A small Cartesian robot stands on two of these supports, which lift its base plate off a machine bed. The robot's arm hangs out to one side.

- Datum: the bed's surface, at the support's centre; x across the base plate, y along it.
- Bed: flat steel with four M6 threads at x ±23, y ±45.
- Base plate: 86 mm wide, underside at 100 mm. Four M6 screws come down through it at x ±12, y ±14 and reach 10.2 mm below its underside.
- Cable carriers begin 34 mm from the centre line on one side; stay inside that.
- Load on one support at worst: 350 N down and 70 Nm tipping in x.
- The bed screws go in with the robot's base plate still off, and must stay reachable with a key afterwards.
- Earth: the robot has 230 V motors, and its metal parts are earthed through their joints. The faces that meet the base plate and the bed stay bare metal.
- Dry, indoors. 200 a year.

The tipping moment governs. The foot's edge is 33 mm from the centre and the far bed screws are 23 mm on the other side of it, so two screws share 70 / 0.056 = 1,250 N, which is little for M6.

I mill it from solid 6061-T6, half from each side, and anodise it black, with the foot's underside and the head's top masked: anodising insulates, and the earth path needs bare metal there. At 200 a year a casting tool isn't worth having. Foot and head are 112 × 66 mm and 9 mm thick, with a 50 mm column between them, so the bed screws lie in the open on both sides of it. The column's corners have an 8.5 mm radius.

A 38 × 68 mm pocket from each side leaves a 12 mm web and two 6 mm walls. The walls keep the full 66 mm width, where it counts against tipping: the stress is 70,000 / 8,900 = 8 MPa. The pockets stop 18 mm below the top, which leaves metal for M6 threads 12 mm deep.

The model, in build123d:

```python
"""Riser."""

import math
from dataclasses import dataclass
from build123d import *

DOWEL_SLOT_L = 1
RISER_H, RISER_W, FOOT_L, FOOT_T, COLUMN_L, RISER_R = 100, 66, 112, 9, 50, 8.5
RISER_POCKET, RISER_POCKET_Z, RISER_WEB = (38, 68), 48, 12
FOOT_BOLTS, RISER_BOLTS = (46, 90), (24, 28)
PITCH = {2: 0.4, 2.5: 0.45, 3: 0.5, 4: 0.7, 5: 0.8, 6: 1, 8: 1, 10: 1, 12: 1, 22: 1, 28: 1}  # from M8 on, fine threads
CLEAR = {2: 2.4, 2.5: 2.9, 3: 3.4, 4: 4.5, 5: 5.5, 6: 6.6}
COUNTERBORE = {3: 6, 4: 7.6, 5: 9.5, 6: 11}
POINT_ANGLE = 140
UP = (0, 0, 1)
DOWN = (0, 0, -1)
SIDES = (1, -1)


@dataclass
class Holes:
    """Like holes that start at the points "at" and run along "way". kind: drill, tap, ream, flat (bottomed) or slot (which lies "along")."""
    name: str
    kind: str
    d: float
    depth: float
    way: tuple
    at: list
    through: bool = False
    counterbore: tuple = None
    countersink: float = None
    along: tuple = None

    @property
    def drill(self):
        return round({"tap": self.d - PITCH.get(self.d, 0), **dict.fromkeys(("ream", "slot"), round(self.d - 0.2, 1))}.get(self.kind, self.d), 2)

    @property
    def drill_depth(self):
        return self.depth + (0 if self.through else {"tap": 2 * PITCH.get(self.d, 0), "ream": 0.5}.get(self.kind, 0))

    def section(self):
        """Half of the hole's outline, as (radius, depth)."""
        r, core = self.d / 2, self.drill / 2
        mouth = [(r, 0)]
        if self.counterbore:
            mouth = [(self.counterbore[0] / 2, 0), (self.counterbore[0] / 2, self.counterbore[1]), (r, self.counterbore[1])]
        if self.countersink:
            mouth = [(self.countersink / 2, 0), (r, self.countersink / 2 - r)]
        if self.through or self.kind == "flat":
            return [(0, 0), *mouth, (r, self.depth), (0, self.depth)]
        pilot = [(core, self.depth), (core, self.drill_depth)] if core < r else []
        return [(0, 0), *mouth, (r, self.depth), *pilot, (0, self.drill_depth + core / math.tan(math.radians(POINT_ANGLE / 2)))]


def tapped(name, size, depth, way, at, through=False):
    return Holes(name, "tap", size, depth, way, at, through)


def clearance(name, size, depth, way, at, sunk=None, countersunk=False):
    return Holes(name, "drill", CLEAR[size], depth, way, at, True, sunk and (COUNTERBORE[size], sunk), round(2.24 * size, 2) if countersunk else None)


def slot_outline(group):
    with BuildSketch(Plane(origin=group.at[0], x_dir=group.along, z_dir=group.way), mode=Mode.PRIVATE) as outline:
        SlotCenterToCenter(DOWEL_SLOT_L, group.d)
    return outline.sketch


def cut_holes(groups):
    """Cuts groups of holes out of the part that is being built."""
    for group in groups:
        if group.kind == "slot":
            extrude(slot_outline(group), amount=group.depth, dir=group.way, mode=Mode.SUBTRACT)
            continue
        cutter = Solid.revolve(Face(Wire.make_polygon([(r, 0, z) for r, z in group.section()])), 360, Axis.Z)
        with Locations(*[Plane(origin=point, z_dir=group.way) for point in group.at]):
            add(cutter, mode=Mode.SUBTRACT)


def grid(across, along):
    return [(a * across / 2, b * along / 2) for a in SIDES for b in SIDES]


def mirrored(half):
    """A whole outline from its right half."""
    return [*half, *[(-y, z) for y, z in reversed(half)]]


def riser_holes():
    return [clearance("bench bolts", 6, FOOT_T, UP, [(x, y, 0) for x, y in grid(*FOOT_BOLTS)]),
            tapped("base plate screws", 6, 12, DOWN, [(x, y, RISER_H) for x, y in grid(*RISER_BOLTS)])]


def riser_outline():
    with BuildSketch() as outline:
        Polygon(*mirrored([(FOOT_L / 2, 0), (FOOT_L / 2, FOOT_T), (COLUMN_L / 2, FOOT_T), (COLUMN_L / 2, RISER_H - FOOT_T),
                           (FOOT_L / 2, RISER_H - FOOT_T), (FOOT_L / 2, RISER_H)]), align=None)
        fillet([v for v in outline.vertices() if abs(v.X) < FOOT_L / 2 - 1], RISER_R)
    return outline.sketch


with BuildPart() as part:
    extrude(Plane.YZ * riser_outline(), amount=RISER_W / 2, both=True)
    for side in SIDES:
        with BuildSketch(Plane.YZ.offset(side * RISER_W / 2)):
            with Locations((0, RISER_POCKET_Z)):
                RectangleRounded(*RISER_POCKET, RISER_R)
        extrude(amount=-side * (RISER_W - RISER_WEB) / 2, mode=Mode.SUBTRACT)
    cut_holes(riser_holes())

result = part.part
```
